Sand kills small wheel bearings, and this part has to help keep it out. It sits on a castor's M8 axle bolt between the wheel's bearing and the fork leg, one on each side, so two a year.

Take the bearing's outer face as datum. The fork leg's inner face is 14 mm from it. The bearing is 8 × 22 × 7 mm; its inner ring is 12.5 mm outside and stands still with the axle, while its outer ring and the wheel turn. The wheel's face is flush with the bearing out to 72 mm in diameter.

The bolt clamps the stack with up to 5 kN. Wet, salty sand is thrown at it all day. The bearing has rubber seals of its own, which we want shielded from direct hits.

I combine a distance sleeve and a shield in one turned piece, so nothing can be left out at assembly. The sleeve is 14 mm long and 12 mm outside, which keeps its end on the 12.5 mm inner ring. The 8.2 mm bore passes the bolt. With 60 mm² of section, 5 kN gives 83 N/mm².

The shield is a flange 24 mm in diameter and 1.5 mm thick. It covers the whole 22 mm bearing with 1 mm over all round. It begins 0.5 mm from the sleeve's end, so it runs clear of the turning outer ring and leaves only a narrow gap for sand.

The material is 316 stainless, for the salt. Bar of 25 mm covers the flange, and for two pieces turning away the rest costs less than joining a washer to a tube.

The model, in FreeCAD:

```python
"""Shield spacer. z = 0 bears on a wheel bearing's inner ring."""

import FreeCAD as App
import Part
from FreeCAD import Vector

M8 = 8.2
SHIELD_GAP = 0.5
WHEEL_SHIELD = (24, 1.5)
SPACER = 14
SPACER_D = 12

shield_d, shield_t = WHEEL_SHIELD

spacer = Part.makeCylinder(SPACER_D / 2, SPACER)
shield = Part.makeCylinder(shield_d / 2, shield_t, Vector(0, 0, SHIELD_GAP))
bore = Part.makeCylinder(M8 / 2, SPACER + 2, Vector(0, 0, -1))

result = spacer.fuse(shield).cut(bore).removeSplitter()
Part.show(result)
```
